Outlet of a 25 mL burette, at the end of a rubber hose.

- Hose: 5 mm bore, 2 mm wall, pointing 30 degrees from vertical. Its last 29 mm are free of the guide that holds it. Its end hangs 159 mm above the bench.
- Pushed in and pulled out by hand, and held by the hose alone.
- Vessels up to 120 mm tall pass below the outlet.
- With the valve fully open, 25 mL of water runs out in 30 to 60 s. The liquid's surface falls from 548 to 294 mm above the bench meanwhile.
- Throttled, it gives single drops of 0.05 mL at most.
- It stays full when the valve shuts.
- Dilute acids and alkalis, no metal, 5 to 40 °C.
- 5,000 a year, plus breakages.

Bore and tip decide both flow and drop, and a drawn glass tip gives both in one piece, so this is borosilicate 3.3 worked in the flame and annealed.

The tip ends 20 mm beyond the hose, 141 mm above the bench. The head then falls from 407 to 153 mm, a mean speed of 2.3 m/s. A 0.7 mm bore, 0.385 mm², at a coefficient of 0.8 passes 0.7 mL/s: 25 mL in 36 s, still to be tested. A bore this fine also lets surface tension hold the liquid when the valve shuts.

Outside, the tip tapers to 1.8 mm. Drops hang from that edge and should come to about 0.03 mL, while the glass there is still 0.55 mm thick.

The other 19 mm sit in the hose. An olive of 6.5 mm stretches its 5 mm bore by 1.5 mm, which holds without a clip, and a 5.5 mm stem with a tapered end leads it in.

The part in build123d (millimetres):

```python
"""Jet: z = 0 is its end inside the hose, and z runs to the tip, which points down in use.

JET_START, HOSE_END and JET_END count along the hose, from a point 64 back from the hose's end.
"""

from build123d import *

HOSE_END = 64
OLIVE_D, STEM_D, STEM_BORE = 6.5, 5.5, 3  # olives for a hose bore of 5
JET_END, JET_ROOT_D, JET_TIP_D = 84, 5.5, 1.8
JET_START, JET_BORE = 45, 0.7  # 25 mL run out in about 35 s


def outline(points):
    """A closed sketch through (x, y) corners; a third number rounds that corner."""
    with BuildSketch() as sketch:
        Polygon(*[p[:2] for p in points], align=None)
        for x, y, radius in (p for p in points if len(p) == 3):
            fillet(sketch.vertices().sort_by_distance((x, y, 0))[0], radius)
    return sketch.sketch


JET_L, JET_OUT = JET_END - JET_START, HOSE_END - JET_START
JET_OUTER = [(STEM_D / 2 - 0.4, 0), (STEM_D / 2, 1, 1), (STEM_D / 2, 8, 3), (OLIVE_D / 2, 11, 3), (OLIVE_D / 2, JET_OUT - 4, 3),
             (JET_ROOT_D / 2, JET_OUT, 6), (JET_TIP_D / 2, JET_L)]
JET_INNER = [(STEM_BORE / 2, 0), (STEM_BORE / 2, 8, 3), (OLIVE_D / 2 - 1.3, 11, 2), (OLIVE_D / 2 - 1.3, JET_OUT - 4, 2),
             (JET_ROOT_D / 2 - 1.1, JET_OUT, 6), (JET_BORE / 2, JET_L)]

with BuildPart() as jet:
    with BuildSketch(Plane.XZ):
        add(outline(JET_OUTER + JET_INNER[::-1]))
    revolve()

result = jet.part
```
